Design the left wall and left half of the back of a palletizing arm's hollow column. The datum is the column's axis at its foot, with y to the back. It joins a front plate 320 wide and 12 thick whose rear face is at y = −148, the right half at x = 0, a foot disc of 460 and a top plate at z = 2,155. The arm tilts the column by 3.2 kNm at up to z = 1,930, where it may lean 0.4 mrad. Motor cables leave sideways through a 44 mm grommet at y = −110, z = 120. Hands must reach in to tie cables at y = −65, z = 680 and 1,830, under covers with four M5 at ±64/±119. A drive cover takes three M5 at y = −90, 0 and 90, z = 436. Two M8 clamping studs pass the back at x = −69, z = 226 and 2,034. We build 120 columns a year in a dusty hall.

One sheet with one bend gives both walls and leaves a single seam down the middle of the back. It is 5 mm mild steel, laser-cut with its openings, bent, then welded to its neighbours.

The outside stands flush with the 320 mm front plate and reaches back to y = 160. The square's corners are then 226 mm from the axis before rounding, inside the foot's 230.

Stiffness matters more here than strength. With 5 mm sides and back and the 12 mm front, the box has about 141 × 10⁶ mm⁴. The lean at the top is 3.2 × 10⁶ × 1,930/(210,000 × 141 × 10⁶) = 0.21 mrad, half of what is allowed.

The two hand holes are 110 × 220 with 15 mm corners, large enough for a hand with a tie and still inside their covers' screws. The M5 threads are tapped straight into the wall after welding. The stud holes are plain 9 mm clearance.

The part in build123d (millimetres):

```python
"""Column left."""

from build123d import *

def corners(x, y):
    return [(x, y), (-x, y), (-x, -y), (x, -y)]


CLEAR = {4: 4.5, 5: 5.5, 6: 6.6, 8: 9, 10: 11, 12: 13.5, 16: 17.5}
LIFT_RANGE = (-45, 1605)
PEDESTAL_Z = 385
RING_SEAT = 3
RING_H = 45
RING_Z = PEDESTAL_Z - RING_SEAT
TABLE_T = 25
TABLE_SEAT = 2
TABLE_Z = RING_Z + RING_H - TABLE_SEAT
TABLE_TOP = TABLE_Z + TABLE_T
GUARD_Z = 392
BOX_H = 495
BOX_LIP = 30
BOX_LIP_HOLES = (-90, 0, 90)
FOOT_T = 20
COLUMN_W, COLUMN_T, COLUMN_R, FACE_T = 320, 5, 6, 12
COLUMN_Z, COLUMN_TOP = TABLE_TOP + FOOT_T, 2625
HALF, COLUMN_H = COLUMN_W / 2, COLUMN_TOP - COLUMN_Z
SERVICE = (110, 220)
SERVICE_Y = -65
SERVICE_LEVELS = (1150, 2300)
SERVICE_HOLES = corners(64, 119)
RISER_Y, SIDE_PORT_Z, SIDE_PORT_D = -110, 590, 44
CARRIAGE_Z = 820
ANCHOR_H = 50
STOP_X = 69
STOP_HOLES = (22, 58)
PAD_H = 32
STOP_LEVELS = [(CARRIAGE_Z + end + s * (ANCHOR_H / 2 + PAD_H), s) for end, s in zip(LIFT_RANGE, (-1, 1))]


def rounds(d, z0, z1, points=((0, 0),), mode=Mode.ADD, plane=Plane.XY):
    with Locations(*[plane.location * Pos(x, y, (z0 + z1) / 2) for x, y in points]):
        Cylinder(d / 2, abs(z1 - z0), mode=mode)


def holes(d, z0, z1, points=((0, 0),), plane=Plane.XY):
    rounds(d, z0, z1, points, Mode.SUBTRACT, plane)


def folded(points, t, r, plane=Plane.XY):
    """The section of a bent sheet: one face runs through the points, the metal lies to their right."""
    way = [(Vector(b) - Vector(a)).normalized() for a, b in zip(points, points[1:])]
    right = [Vector(w.Y, -w.X) for w in way]
    other = [Vector(p) + (a + b) * (t / (1 + a.dot(b))) for p, a, b in zip(points, right[:1] + right, right + right[-1:])]
    with BuildSketch(plane) as section:
        with BuildLine():
            Polyline(*points, *other[::-1], close=True)
        make_face()
        for p, q, a, b in zip(points[1:], other[1:], way, way[1:]):
            for corner, radius in zip((p, q), (r, r + t) if a.cross(b).Z > 0 else (r + t, r)):
                fillet(section.vertices().sort_by_distance(Vector(corner))[0], radius)
    return section.sketch


FRONT, SIDE = Plane.XZ, Plane.YZ  # x across and z up, facing -y; y across and z up, facing +x
SHELL_LEFT_HOLES = [(y, GUARD_Z + BOX_H + BOX_LIP - 11 - COLUMN_Z) for y in BOX_LIP_HOLES]
SHELL_SERVICE_HOLES = [(SERVICE_Y + y, level + z - COLUMN_Z) for level in SERVICE_LEVELS for y, z in SERVICE_HOLES]
SHELL_IN = HALF - COLUMN_T
SHELL_STUD_LEVELS = [z + way * STOP_HOLES[0] - COLUMN_Z for z, way in STOP_LEVELS]  # behind the stop blocks, for the studs that hold the column while its rail seats are milled


def column_half(side):
    """One side wall and half of the back; the seam between the halves is welded and ground flush."""
    with BuildPart() as half:
        extrude(folded([(side * SHELL_IN, FACE_T - HALF), (side * SHELL_IN, SHELL_IN), (0, SHELL_IN)][::side], COLUMN_T, COLUMN_R), COLUMN_H, dir=(0, 0, 1))
        holes(CLEAR[8], -HALF, -SHELL_IN, [(side * STOP_X, z) for z in SHELL_STUD_LEVELS], FRONT)
    return half.part


with BuildPart() as half:
    add(column_half(-1))
    holes(SIDE_PORT_D, -HALF, -SHELL_IN, [(RISER_Y, SIDE_PORT_Z - COLUMN_Z)], SIDE)
    holes(5, -HALF, -SHELL_IN, SHELL_LEFT_HOLES + SHELL_SERVICE_HOLES, SIDE)
    with BuildSketch(SIDE.offset(-HALF)):
        with Locations(*[(SERVICE_Y, z - COLUMN_Z) for z in SERVICE_LEVELS]):
            RectangleRounded(*SERVICE, 15)
    extrude(amount=COLUMN_T, mode=Mode.SUBTRACT)

result = half.part
```
